Two of these hold a wire pull ring on the flat top of a lantern's rain cap, so 200,000 are needed a year. The ring's 2 mm wire lies along a pivot line 1.1 mm above the cap and must swing 90° to either side; each holder has the stretch from 3.6 to 8.6 mm from the cap's centre along that line, between the wire's bends, and the cap is flat to 18 mm radius. A hard pull on the ring is 30 N upward, shared by the two, in rain and close to hot gas.

The wire has to turn freely but never lift out. A saddle folded from 0.6 mm galvanised strip does that with two flat feet for spot welds, which need no holes through the rain cap.

Inside, the saddle is 2.2 mm wide and 2.2 mm high, so the wire has 0.1 mm all round. The width of 4.4 mm fits the free stretch of wire.

Each clip takes 15 N, or 7.5 N a foot. With a weld at the middle of the foot, about 3.6 mm from the leg, the bending stress is 7.5 × 3.6 / 0.264 = 102 MPa, which soft sheet steel bears. The feet reach 8 mm to each side, which leaves 5.7 mm of flat for an electrode and stays on the flat of the cap. The bends are no tighter than the strip's thickness.

The model, in CadQuery:

```python
"""Ring clip.

The wire runs along x. The origin is the clip's middle, on top of the cap and 5.8 mm from the cap's centre.
"""

import cadquery as cq

CLIP = (4.4, 0.6, 2.2, 2.2, 16)
SADDLE_BEND = 0.9


def saddle(width, t, span, height, length):
    end, wall = length / 2, span / 2
    foot_bend = 2 * t
    foot = wall + foot_bend
    crown = wall - SADDLE_BEND
    shoulder = height - SADDLE_BEND
    return (
        cq.Workplane("YZ")
        # underside
        .moveTo(end, 0)
        .lineTo(foot, 0)
        .tangentArcPoint((wall, foot_bend), relative=False)
        .lineTo(wall, shoulder)
        .tangentArcPoint((crown, height), relative=False)
        .lineTo(-crown, height)
        .tangentArcPoint((-wall, shoulder), relative=False)
        .lineTo(-wall, foot_bend)
        .tangentArcPoint((-foot, 0), relative=False)
        .lineTo(-end, 0)
        # top side
        .lineTo(-end, t)
        .lineTo(-foot, t)
        .tangentArcPoint((-wall - t, foot_bend), relative=False)
        .lineTo(-wall - t, shoulder)
        .tangentArcPoint((-crown, height + t), relative=False)
        .lineTo(crown, height + t)
        .tangentArcPoint((wall + t, shoulder), relative=False)
        .lineTo(wall + t, foot_bend)
        .tangentArcPoint((foot, t), relative=False)
        .lineTo(end, t)
        .close()
        .extrude(width / 2, both=True)
    )


result = saddle(*CLIP)
```
